- Closes the right end of the low sill under an instrument's door. It is part of a front cover that slides on from the front while the instrument stands on its feet.
- Datum: x forward from the rear face, y right from the middle, z up from the bench.
- Frame wall: outer face y 253.5, front end x 350, lower edge z 27.
- Sill top: upper face z 123, right end y 253.5.
- Sill front: right end y 253.5; outer contour of radius 800 about x -314, z 169, then a chin of radius 22 down to z 24, where it returns to x 448.
- Rear side cover: front edge of radius 667 about x -320, z 168; gap 0.4 mm.
- Front foot: centre x 428, y 235; 18 mm across from z 23 to 25.5, 30 mm across below.
- No drive forces. 300 a year.

The outline follows the neighbours: the seam's arc behind, z 123 on top, the front's curve and chin ahead. The panel lies outside y 253.5 and covers the ends of the top and front sheets, so each joint is an edge that can be welded.

What remains to be chosen is the lower edge. A 10 mm hem turns in under the frame; it stiffens the edge and keeps the cover from being lifted. It ends at y 245, 1 mm from the foot's neck at 235 + 9 = 244, so the cover slides past.

The hem stops at x 446, 2 mm before the front sheet's return. There a slot 2 mm wide runs up to z 29, beyond the bend, so that the brake does not tear the flat part that goes on down to the chin.

Steel DC01 of 1.5 mm is laser-cut and bent, welded into the cover and powder-coated with it.

Fingers meet the hem when the instrument, 48 kg, is carried by its underside, and edges left as the laser cuts them would be sharp. The cut edges that are not welded, along the seam, round the hem and in the slot, are therefore broken by 0.25 mm on both faces before the cover is coated.

CAD program (CadQuery, mm):

```python
"""Sill side."""

from math import cos, radians, sin, sqrt
import cadquery as cq

SHEET, BEND, GAP = 1.5, 3, 0.4  # BEND is the outer radius
HALF, FLOOR = 255, 24
FRONT_C, FRONT_R, FRONT_ARC = (-314, 169), 800, (27.8, -8.8)
CHIN_R, CHIN_END = 22, 448
SEAM_C, SEAM_R = (-320, 168), 667
HEM = 10
EDGE_BREAK = 0.25  # on the cut edges that are not welded
SILL_Z = 123


def arc_x(z, centre=FRONT_C, r=FRONT_R):
    return centre[0] + sqrt(r * r - (z - centre[1]) ** 2)


def on_circle(centre, r, angle):
    return centre[0] + r * cos(radians(angle)), centre[1] + r * sin(radians(angle))


def seam_point(z):
    """The panel's rear edge at the height z, a gap before the seam."""
    return arc_x(z, SEAM_C, SEAM_R + GAP), z


SEAM_FOOT = arc_x(FLOOR + BEND, SEAM_C, SEAM_R)

# The chin's arc touches the floor line and the front's lower tangent
low = FRONT_ARC[1]
chin_z = FLOOR + CHIN_R
chin_x = FRONT_C[0] + (FRONT_R - CHIN_R - (chin_z - FRONT_C[1]) * sin(radians(low))) / cos(radians(low))

top = SILL_Z

panel = (
    cq.Workplane("XZ", origin=(0, HALF, 0))
    .moveTo(*seam_point(FLOOR + BEND))
    .lineTo(CHIN_END - 2, FLOOR + BEND)
    # relief slot at the end of the hem
    .lineTo(CHIN_END - 2, FLOOR + 4)
    .threePointArc((CHIN_END - 1, FLOOR + 5), (CHIN_END, FLOOR + 4))
    .lineTo(CHIN_END, FLOOR)
    # chin and front
    .lineTo(chin_x, FLOOR)
    .tangentArcPoint(on_circle((chin_x, chin_z), CHIN_R, low), relative=False)
    .lineTo(*on_circle(FRONT_C, FRONT_R, low))
    .tangentArcPoint((arc_x(top), top), relative=False)
    # top and seam
    .lineTo(*seam_point(top))
    .threePointArc(seam_point((top + FLOOR + BEND) / 2), seam_point(FLOOR + BEND))
    .close()
    .extrude(SHEET)
    # break the arcs behind the front sheet's return: the seam's, and the slot's with its straight sides
    .edges("%CIRCLE")
    .edges(cq.selectors.BoxSelector((0, 0, 0), (CHIN_END, 2 * HALF, SILL_Z)))
    .chamfer(EDGE_BREAK)
)

# The flange that a side turns in under the base, outside the feet
hem_start = SEAM_FOOT + 2 * GAP
hem = (
    cq.Workplane("YZ", origin=(hem_start, 0, 0))
    .moveTo(HALF - HEM, FLOOR)
    .lineTo(HALF - BEND, FLOOR)
    .tangentArcPoint((HALF, FLOOR + BEND), relative=False)
    .lineTo(HALF - SHEET, FLOOR + BEND)
    .threePointArc(on_circle((HALF - BEND, FLOOR + BEND), BEND - SHEET, -45), (HALF - BEND, FLOOR + SHEET))
    .lineTo(HALF - HEM, FLOOR + SHEET)
    .close()
    .extrude(CHIN_END - 2 - hem_start)
    # break the free edge, and both ends round the bend
    .edges("(<Y and |X) or %CIRCLE")
    .chamfer(EDGE_BREAK)
)

result = panel.union(hem)
```
